This part carries a 1.3 kg stage light from a truss clamp, and lets its head tilt. Heights are from the tilt axis.
- The head sits between two rubber washers whose outer faces are 216 mm apart. An M6 stud passes through each leg on the axis, and a knob, 29 mm across with a 17 mm neck, bears on the outside.
- The head sweeps a radius of 110 mm.
- A second yoke, 25 wide and 232 across its outside, hinges inside this one on M3 screws at height 36, with a 0.5 mm shim each side. Its top face is at 165.5. It must swing at least 60 degrees each way, and its rounded ends reach 12.5 mm from the hinge.
- An M10 clamp bolt passes through both tops at the centre.
- Proof load 128 N, shared by the clamped pair.
- Top no higher than 195; at most 300 g.
- Indoor use, visible; 30,000 a year.

The legs must be 216 mm apart inside at the pivots but 233 at the hinge, so each leg steps outward by 8.5 mm. I put the step at height 21, between the knob and the hinge. There it clears the second yoke's rounded ends, and stops that yoke only at about 93 degrees.

Steel strip suits a long, thin U at this volume: S235, 25 × 2, pierced and cropped in one stroke, bent on a press brake and powder coated. It weighs about 230 g; 3 mm strip would weigh 340 and break the limit. I estimate 195 MPa in the clamped pair at the proof load, against a yield of 235, so a proof test must confirm it.

The holes are 6.6 for the studs, 3.4 for the hinge and 11 for the clamp. All lie well over two thicknesses from a bend, so bending does not pull them oval. The top is at 169, with 16 mm inside radii at the corners, and the leg ends are rounded.

The model, in FreeCAD:

```python
"""Main yoke."""

from math import radians, tan

import FreeCAD as App
import Part
from FreeCAD import Vector

SEAT_X = 106.5
STRAP_T, STRAP_W, WASHER_T = 2, 25, 1.5
YOKE_X, YOKE_TOP, YOKE_BEND = 118.5, 169, 16  # outside sizes, inside radius
STEP_Z, STEP_ANGLE, STEP_BEND = 21, 78, 1.6
HINGE_Z = 36
HINGE_HOLE = 3.4
CLAMP_HOLE = 11  # a truss clamp's M10 bolt and washer draw both yokes together, so that they share the load
LEG_X = SEAT_X + WASHER_T
STUD_HOLE = 6.6
MID = STRAP_T / 2
STEP_FALL = (YOKE_X - LEG_X - STRAP_T) / tan(radians(STEP_ANGLE))
STEP_MITRE = MID * tan(radians(STEP_ANGLE / 2))  # from the strap's middle to its faces, along Z at a step's corner

# corners of the strap's bends, on its inner and outer faces
TOP_IN = Vector(YOKE_X - STRAP_T, 0, YOKE_TOP - STRAP_T)
TOP_OUT = Vector(YOKE_X, 0, YOKE_TOP)
UPPER_IN = Vector(YOKE_X - STRAP_T, 0, STEP_Z + STEP_FALL / 2 + STEP_MITRE)
UPPER_OUT = Vector(YOKE_X, 0, STEP_Z + STEP_FALL / 2 - STEP_MITRE)
LOWER_IN = Vector(LEG_X, 0, STEP_Z - STEP_FALL / 2 + STEP_MITRE)
LOWER_OUT = Vector(LEG_X + STRAP_T, 0, STEP_Z - STEP_FALL / 2 - STEP_MITRE)

MAIN_PATH = [
    Vector(0, 0, YOKE_TOP),
    TOP_OUT,
    UPPER_OUT,
    LOWER_OUT,
    Vector(LEG_X + STRAP_T, 0, -STRAP_W / 2),
    Vector(LEG_X, 0, -STRAP_W / 2),
    LOWER_IN,
    UPPER_IN,
    TOP_IN,
    Vector(0, 0, YOKE_TOP - STRAP_T),
]
# the inside of each bend comes first, so that the strap never gets too thin
MAIN_BENDS = [
    (TOP_IN, YOKE_BEND),
    (TOP_OUT, YOKE_BEND + STRAP_T),
    (UPPER_IN, STEP_BEND),
    (UPPER_OUT, STEP_BEND + STRAP_T),
    (LOWER_OUT, STEP_BEND),
    (LOWER_IN, STEP_BEND + STRAP_T),
]
MAIN_YOKE = (MAIN_PATH, MAIN_BENDS, STRAP_W / 2 - 1, [(0, STUD_HOLE), (HINGE_Z, HINGE_HOLE)])


def fillet_at(shape, points, radius):
    """Fillet the edges whose middles are at the points."""
    edges = [e for e in shape.Edges if any(e.CenterOfMass.distanceToPoint(p) < 1e-4 for p in points)]
    return shape.makeFillet(radius, edges)


def yoke(path, bends, end_r, holes):
    """A strap bent along the path and its mirror image."""
    outline = Part.Face(Part.makePolygon(path + path[:1]))
    outline.translate(Vector(0, -STRAP_W / 2, 0))
    strap = outline.extrude(Vector(0, STRAP_W, 0))
    for corner, radius in bends:
        strap = fillet_at(strap, [corner], radius)
    ends = [Vector(LEG_X + MID, y, -STRAP_W / 2) for y in (-STRAP_W / 2, STRAP_W / 2)]
    strap = fillet_at(strap, ends, end_r)
    for z, d in holes:
        strap = strap.cut(Part.makeCylinder(d / 2, YOKE_X + 1, Vector(0, 0, z), Vector(1, 0, 0)))
    both = strap.fuse(strap.mirror(Vector(0, 0, 0), Vector(1, 0, 0))).removeSplitter()
    clamp_hole = Part.makeCylinder(CLAMP_HOLE / 2, 3 * STRAP_T, Vector(0, 0, YOKE_TOP - 2 * STRAP_T))
    return both.cut(clamp_hole)


result = yoke(*MAIN_YOKE)
Part.show(result)
```
